Two status lamps sit behind a disk drive, and a technician must see them separately at the tray's front. Carry the light there.

x is from the tray's centreline, y forward from its front screen, z from mid-height.

1. Lamps: x 52, z −0.9 and 3.5, faces at y −168.
2. Front: openings 2.2 × 2.5 mm at x 49.3, same heights, face at y 24.6.
3. The drive fills x up to 51 behind y −18. A cast rail outside it has channels 2.8 high at the mouth and 2.5 at the floor, x 53.1, and may be recessed further where needed.
4. A steel wall, outer face x 51.8, covers the rail's inside below z −2.4 and goes on after this part.
5. At y −1.8 to 0 the light passes slots from x 46.2 to 51, then a screen opening from x 47.95 to 50.65.
6. No separate fasteners. Flame class V-0.
7. 500,000 sets a year.

Both paths run side by side for over 190 mm, so one clear V0 polycarbonate moulding carries them, made in a polished tool. Each pipe is 1.9 × 2.2 mm, which leaves 0.15 mm to the channel's floor and about 0.2 above and below.

The pipes run straight past the drive, then step 2.7 mm inward between y −7 and −1.5. The bends have 8 mm radii, about four times the pipe's width, to limit the loss of light.

Two bridges join the pipes. They are only 1.5 mm long, so little light should cross; that is to be tested. The front bridge takes the gate, so both pipes fill alike and the melt meets in the rear bridge instead of in a light path.

Two lugs reach 1.8 mm down behind the steel wall, which traps the part without a fastener. Chamfers of 0.3 mm lead the front ends into their openings.

The model, in CadQuery:

```python
"""Light pipes."""

import cadquery as cq

POCKET_X, DRIVE_END = 51, -165
PAN_T = 0.8
FILM_T = 0.5
DRIVE_HOLES = [(DRIVE_END + y, PAN_T + FILM_T + 6.35) for y in (28.5, 130.1)]
WALL_X = POCKET_X + PAN_T
WALL_TOP = 11.6
MID = 14
RAIL_TIP = {-1: -165.3, 1: -167.5}
PIPE_W, PIPE_H, PIPES_Z, PIPE_X, PIPE_NOSE_X, PIPE_JOG = 1.9, 2.2, (-0.9, 3.5), 52, 49.3, (-7, -1.5)
BRIDGES = [(DRIVE_HOLES[1][0], PIPE_X + PIPE_W / 2), (DRIVE_HOLES[0][0], PIPE_X + 0.2)]  # y and outer face
BRIDGE_L = 1.5
LUGS_Y, LUG_L, LUG_Z = (-61, -152), 1.5, WALL_TOP - 1.8  # trapped behind the pan's wall
BEZEL_FRONT = 24.6


def block(x0, x1, y0, y1, z0, z1):
    return cq.Workplane("XY", origin=(x0, y0, z0)).box(x1 - x0, y1 - y0, z1 - z0, centered=False)


def pipe_edge(offset):
    return [
        (PIPE_X + offset, RAIL_TIP[1] + 0.5),
        (PIPE_X + offset, PIPE_JOG[0]),
        (PIPE_NOSE_X + offset, PIPE_JOG[1]),
        (PIPE_NOSE_X + offset, BEZEL_FRONT),
    ]


pipe = (
    cq.Workplane("XY")
    .polyline(pipe_edge(PIPE_W / 2) + pipe_edge(-PIPE_W / 2)[::-1])
    .close()
    .extrude(PIPE_H / 2, both=True)
    .edges("|Z")
    .filter(lambda e: PIPE_JOG[0] - 1 < e.Center().y < PIPE_JOG[1] + 1)
    .fillet(8)
    .faces(">Y")
    .edges()
    .chamfer(0.3)  # leads the noses into the bezel
)

pipes = pipe.translate((0, 0, PIPES_Z[0])).union(pipe.translate((0, 0, PIPES_Z[1])))
for y, x in BRIDGES:
    pipes = pipes.union(block(PIPE_X - PIPE_W / 2, x, y - BRIDGE_L / 2, y + BRIDGE_L / 2, *PIPES_Z))
for y in LUGS_Y:
    pipes = pipes.union(
        block(WALL_X + 0.1, PIPE_X + PIPE_W / 2, y - LUG_L / 2, y + LUG_L / 2, LUG_Z - MID, PIPES_Z[0])
    )

result = pipes
```
